- One sheet of the stator core in a 12-tooth, 10-pole servo motor running to 6,000 rpm. The stack is about 37 mm long; 1,060,000 sheets a year.
- Inside: the rotor is 31.7 mm across, and a 32 mm bearing must pass through the bore.
- Outside: a 53 mm aluminium bore, shrunk on, with a groove 3.3 mm wide reaching 27.4 mm from the axis. The frame warms by 94 K, and the core must still take 3.8 Nm.
- Each tooth carries 50 turns of 0.6 mm wire in even layers, over 0.25 mm film. The slots end up nearly full, so the winding nozzle needs access from outside them.
- An end insulator locates on each tooth by a 1 mm peg, 24.9 mm from the axis.

Nearly full slots rule out winding inside a closed ring. I stamp a ring that opens: the yoke is sheared at every slot, out to eleven thin hinges and one weld seam.

Each hinge must bend 30 degrees. A slot 0.6 mm wide spreads the bend over 1.34 mm of a 0.58 mm web, so the steel stretches by 0.58 × 0.524 / (2 × 1.34) = 11%. A round hole would concentrate the bend and crack the web. The hinge slots start 6 degrees off the slot's middle, where the yoke is deeper and about 2 mm of iron remains, half the 4 mm tooth.

The bore is 32.5 mm, for a 0.4 mm air gap. The outside is 53.06 mm, but aluminium outgrows steel by about 0.06 mm over 94 K, so the shrink fit fades when hot. A 3 mm key then takes the torque.

At 6,000 rpm the field alternates at 500 Hz, hence sheet of 0.35 mm to limit eddy losses.

The model, in build123d:

```python
"""Stator lamination."""

import math
from functools import cache
from build123d import *

FRAME = 58
DRAFT_PLASTIC = 1
CAST_R = 0.5
STATOR_SHRINK = 0.06
SLOTS = 12
SHEET_T = 0.35
STATOR_D, STATOR_BORE = 53, 32.5
STATOR_KEY_W = 3
STATOR_KEY_H = 0.7
TOOTH_W, TIP_BACK, SLOT_MOUTH, SLOT_FLOOR, SLOT_R = 4, 17, 1.8, 23.55, 0.45  # tip and floor lean by the liner's draft
HINGE_HOLE, HINGE_WEB, SLIT_W, SEAM_ANGLE = 0.6, 0.55, 0.02, 285  # the yoke is sheared from each slot out to a hinge, or to the seam's weld groove; the shut cuts are drawn as hairlines
HINGE_ASIDE, SEAM_ASIDE = 6, 11  # degrees off the slot's middle: each cut steps aside to where the yoke is deep enough for its hole or groove
HINGE_SPAN = 3  # degrees: each hinge's hole runs on as a slot, so that the brittle web bends along a length
PEG_D = 1
PEG_R = 24.9
SLIP = 0.05


def polar(r, angle):
    return r * math.cos(math.radians(angle)), r * math.sin(math.radians(angle))


def slope(angle):
    return math.tan(math.radians(angle))


def outline(points, plane=Plane.XY):
    """A polygon. A third number breaks that corner: a chamfer, or a radius if it is negative."""
    with BuildSketch(plane) as sketch:
        Polygon(*[p[:2] for p in points], align=None)
        for x, y, size in (p for p in points if len(p) > 2):
            corner = sketch.vertices().sort_by_distance((x, y, 0))[0]
            chamfer(corner, size) if size > 0 else fillet(corner, -size)
    return sketch.sketch


def round_the_axis(r, angles):
    return [Rot(0, 0, angle) * Pos(r, 0, 0) for angle in angles]


def turned_by(point, angle):
    x, y = polar(1, angle)
    return (point[0] * x - point[1] * y, point[0] * y + point[1] * x, *point[2:])


HALF_SLOT = 180 / SLOTS
TOOTH_ANGLES = [k * 360 / SLOTS for k in range(SLOTS)]
SLOT_ANGLES = [a + HALF_SLOT for a in TOOTH_ANGLES]
SLOT_APEX = (SLOT_FLOOR - slope(DRAFT_PLASTIC) * TOOTH_W / 2) / (polar(1, HALF_SLOT)[0] - slope(DRAFT_PLASTIC) * polar(1, HALF_SLOT)[1])
HINGE_R, HINGE_ANGLES = STATOR_D / 2 - HINGE_WEB - HINGE_HOLE / 2, [a for a in SLOT_ANGLES if a != SEAM_ANGLE]
HINGE_SLOTS = [(polar(HINGE_R, a + HINGE_ASIDE), polar(HINGE_R, a + HINGE_ASIDE + HINGE_SPAN)) for a in HINGE_ANGLES]
YOKE_CUTS = [(HINGE_ANGLES, HINGE_ASIDE), ([SEAM_ANGLE], SEAM_ASIDE)]
PEG_HOLE = PEG_D + 2 * SLIP


def beside_slot(x, clear):
    """Across a tooth that lies along +x: the point at x that keeps clear of the next slot's middle."""
    return x, (x - clear / polar(1, HALF_SLOT)[1]) * slope(HALF_SLOT)


def up_the_slot(x, way, clear):
    """From x on the flank, along the back of the tip (way -1) or the floor (way 1), to the point that keeps clear of the slot's middle."""
    return beside_slot(x + way * (beside_slot(x, clear)[1] - TOOTH_W / 2) * slope(DRAFT_PLASTIC), clear)


def slot_outline():
    """The slot that lies along +x; each half of its floor is all but square to its tooth, so that the layers of wire lie evenly."""
    tip = up_the_slot(TIP_BACK, -1, SLOT_MOUTH / 2)
    side = [(STATOR_BORE / 2 - 1, -SLOT_MOUTH / 2), *[turned_by(p, -HALF_SLOT) for p in (tip, (TIP_BACK, TOOTH_W / 2, -SLOT_R), (SLOT_FLOOR, TOOTH_W / 2, -SLOT_R))]]
    return [*side, (SLOT_APEX, 0), *[(x, -y, *r) for x, y, *r in reversed(side)]]


@cache
def slotted_ring(outside):
    with BuildSketch() as ring:
        Circle(outside / 2)
        Circle(STATOR_BORE / 2, mode=Mode.SUBTRACT)
        with PolarLocations(0, SLOTS, HALF_SLOT):
            add(outline(slot_outline()), mode=Mode.SUBTRACT)
    return ring.sketch


def cut_step(aside):
    """The cut of the slot along +x: where it turns aside, and how far it runs into its hole."""
    x, y = polar(HINGE_R, aside)
    return x - HINGE_HOLE / 3, y - HINGE_HOLE / 4


def stator_blank():
    with BuildSketch() as blank:
        Circle((STATOR_D + STATOR_SHRINK) / 2)
        with Locations((0, STATOR_D / 2)):
            RectangleRounded(STATOR_KEY_W, 2 * STATOR_KEY_H, CAST_R)
    return blank.sketch


with BuildPart() as lamination:
    with BuildSketch():
        add(stator_blank())
        add(slotted_ring(FRAME), mode=Mode.INTERSECT)
        with PolarLocations(PEG_R, SLOTS):
            Circle(PEG_HOLE / 2, mode=Mode.SUBTRACT)
        for near, far in HINGE_SLOTS:
            SlotCenterPoint((Vector(near) + Vector(far)) / 2, far, HINGE_HOLE, mode=Mode.SUBTRACT)
        for angles, aside in YOKE_CUTS:
            step, across = cut_step(aside)
            with Locations(*round_the_axis(step, angles)):
                Rectangle(step - SLOT_FLOOR, SLIT_W, align=(Align.MAX, Align.CENTER), mode=Mode.SUBTRACT)
                with Locations((0, across)):
                    Rectangle(SLIT_W, across + SLIT_W / 2, align=(Align.CENTER, Align.MAX), mode=Mode.SUBTRACT)
        with PolarLocations(HINGE_R, 1, SEAM_ANGLE + SEAM_ASIDE):
            Circle(HINGE_HOLE / 2, mode=Mode.SUBTRACT)
            Rectangle(2 * HINGE_HOLE + HINGE_WEB, HINGE_HOLE, align=(Align.MIN, Align.CENTER), mode=Mode.SUBTRACT)
    extrude(amount=SHEET_T)

result = lamination.part
```
